A small air cylinder opens and closes the two jaws of a sprue gripper. Between piston rod and jaws a link is missing. Datum: the axis of the cross pin that moves the jaws, z toward the cylinder.

- Piston rod: end face at z = 91, with an M6 thread 12 mm deep.
- Cross pin: hardened, 4 mm diameter, 18 mm long, held fast in this part.
- Jaws: two plates side by side, 12.2 mm thick together. The pin passes through both, and their upper ends reach z = 15.3.
- All this moves 10 mm inside a 20 mm bore, whose floor is at z = -7 when the jaws are shut.
- The piston pushes with 150 N and pulls with 115 N, in about 0.1 s, several million times.
- 120 a year.

The link is a round bar with a fork at one end and a stud at the other, so most of it comes off the lathe in one set-up. It is 19 mm in diameter, 0.5 mm clear of the bore all round, and hides the 18 mm pin completely.

The fork's slot is 12.6 mm wide, which gives the jaws 0.4 mm of play, and runs up to z = 19, past their upper ends. Its cheeks are 3.2 mm thick at the middle. Each holds the pin over 2.7 mm and bears on it with 150 / (2 x 2.7 x 4) = 7 MPa. The pin hole is 3.98 mm, so the pin stays by its press fit. Below it the fork ends at z = -5, 2 mm above the bore's floor.

The stud has an M6 thread with a 4.6 mm relief, so its shoulder seats flat on the rod. 7075 gives thread and thin cheeks their fatigue strength at about a third of steel's weight, which softens each blow at the stroke's end.

CAD program (build123d, mm):

```python
"""Gripper clevis."""

from types import SimpleNamespace as Sizes
from build123d import *

G_EIGHTH = 9.73  # pipe thread G1/8
PITCH = {3: 0.5, 4: 0.7, 5: 0.8, 6: 1, 8: 1.25, G_EIGHTH: 0.907, 10: 1.5, 12: 1.75, 25: 1.5}
PRESS = 0.01
CYLINDER_20 = Sizes(bore=20, stroke=10, spare=0, side=35.5, length=47, bolts=22, screw=4, tie=60, rod=10, nose=6, thread=6,
                    deep=12, port=5, port_at=6, grip=5, tube=4, grams=(120, 24))
CROSS_PIN_D = 4
GRIPPER_SLOT = 12.6
JAW_PIVOT_Z = -127
JAW_CRANK = 20
CLEVIS_STUD = (4.6, 2, 10)
CLEVIS_D = 19
CLEVIS_FORK = (-5, 19)
CLEVIS_TOP = -CYLINDER_20.nose - CYLINDER_20.stroke - JAW_PIVOT_Z - JAW_CRANK
WAYS = {"+X": (1, 0, 0), "-X": (-1, 0, 0), "+Y": (0, 1, 0), "-Y": (0, -1, 0), "+Z": (0, 0, 1), "-Z": (0, 0, -1)}
CUT = Mode.SUBTRACT


def pair(apart, middle=0):
    return middle - apart / 2, middle + apart / 2


def frame(origin, z="+Z", x=None):
    """A place whose z and x point along the ways named."""
    return Plane(origin, x_dir=WAYS[x or ("+Y" if z[1] == "X" else "+X")], z_dir=WAYS[z]).location


def on(face, level, spots):
    """Places on the face that looks along a way; spots give the other two coordinates."""
    k = "XYZ".index(face[1])
    return [frame((*spot[:k], level, *spot[k:]), face) for spot in spots]


def raised(places, height):
    return [p * Pos(0, 0, height) for p in places]


def outline(points):
    """A polygon; a third number rounds that corner."""
    with BuildSketch() as sketch:
        Polygon(*[p[:2] for p in points], align=None)
        for p in points:
            if len(p) > 2 and p[2]:
                fillet(sketch.vertices().sort_by_distance((*p[:2], 0))[0], p[2])
    return sketch.sketch


def oblong(us, vs, r=0):
    (u0, u1), (v0, v1) = sorted(us), sorted(vs)
    return outline([(u0, v0, r), (u1, v0, r), (u1, v1, r), (u0, v1, r)])


def across(axis, level):
    """The sketch plane square to an axis: (y, z) across X, (x, z) across Y, (x, y) across Z."""
    return {"X": Plane.YZ.offset(level), "Y": Plane.XZ.offset(-level), "Z": Plane.XY.offset(level)}[axis]


def prism(sketch, axis, span, mode=Mode.ADD):
    extrude(across(axis, min(span)) * sketch, abs(span[1] - span[0]), dir=WAYS["+" + axis], mode=mode)


def slab(xs, ys, zs, mode=Mode.ADD):
    prism(oblong(xs, ys), "Z", zs, mode)


def disc(d, zs, mode=Mode.ADD, places=(Location(),)):
    with Locations(*raised(places, sum(zs) / 2)):
        Cylinder(d / 2, abs(zs[1] - zs[0]), mode=mode)


def turned(points):
    """Revolves a profile of (diameter, z) about Z."""
    revolve(Plane.XZ * outline([(d / 2, z) for d, z in points]), Axis.Z)


def drill(places, d, depth):
    disc(d, (-depth, 0), CUT, places)


def rod_stud(m, stud, top):
    """The thread that screws into a piston rod."""
    (relief, neck, length), c = stud, 0.8 * PITCH[m]
    return [(relief, top), (relief, top + neck), (m, top + neck), (m, top + length - c), (m - 2 * c, top + length), (0, top + length)]


def clevis_blank():
    top, d, low = CLEVIS_TOP, CLEVIS_D, CLEVIS_FORK[0]
    with BuildPart() as rod:
        turned([(0, low), (d - 1, low), (d, low + 0.5), (d, top - 2), (d - 4, top),
                *rod_stud(CYLINDER_20.thread, CLEVIS_STUD, top)])
    return rod.part


with BuildPart() as clevis:
    add(clevis_blank())
    slab(pair(20), pair(GRIPPER_SLOT), CLEVIS_FORK, CUT)
    drill(on("+Y", 10, [(0, 0)]), CROSS_PIN_D - 2 * PRESS, 20)

result = clevis.part
```
